Four wheels carry the pusher carriage of a truck loading dock along two steel rails, at 0.25 m/s over 16.5 m. Side rollers do the steering, with 2 mm of play, so no flange is wanted.

The axle's middle is 80 mm above the rail. Outward from the rail's inner face, the top is rounded up to 15 mm and flat after that; at 40 mm a chain channel stands up. The wheel turns on two sealed 6205 bearings, 52 mm outside and 15 wide. The first begins in line with the rail's inner face, and there are 6 mm between the two. The ring that spaces their inner races is up to 34 mm in diameter.

The worst wheel carries 6 kN. We make 24 a year, for a dusty bay.

The axle's height gives a diameter of 160 mm. Two bearings and the gap between them make 15 + 6 + 15 = 36 mm, and I stop the wheel there: it stays 4 mm off the chain channel, or 2 when the carriage has used its side play.

Because the rail's edge is rounded, only 20 mm of the tread bears. For 6 kN that gives a contact pressure of 0.418 x √(300 x 206,000 / 80) = 370 MPa, which C45 takes without hardening.

Inside, a rib 6 mm wide with a 46 mm bore separates the two bearing seats. It backs the outer rings by 3 mm and clears the spacer between the inner ones. The seats are 0.025 mm under size for a press fit. Everything is turned, with 1 mm chamfers, and then blackened.

The part in OpenSCAD (millimetres):

```openscad
// Wheel.

$fn = 192;

RING_PRESS = 0.025;
WHEEL_D = 160;
WHEEL_W = 36;
WHEEL_SHOULDER_D = 46;
WHEEL_BEARING = [25, 52, 15];  // 6205
WHEEL_SEAT_D = WHEEL_BEARING[1] - RING_PRESS;

// A round piece about z, from the [radius, z] corners of its half section.
module turned(profile) {
    rotate_extrude()
        polygon(profile);
}

r = WHEEL_D / 2;
seat = WHEEL_SEAT_D / 2;
deep = WHEEL_BEARING[2];
half = [
    [WHEEL_SHOULDER_D / 2, deep],
    [seat, deep],
    [seat, 1],
    [seat + 1, 0],
    [r - 1, 0],
    [r, 1]
];

turned(concat(
    half,
    [for (i = [len(half) - 1 : -1 : 0]) [half[i][0], WHEEL_W - half[i][1]]]
));
```
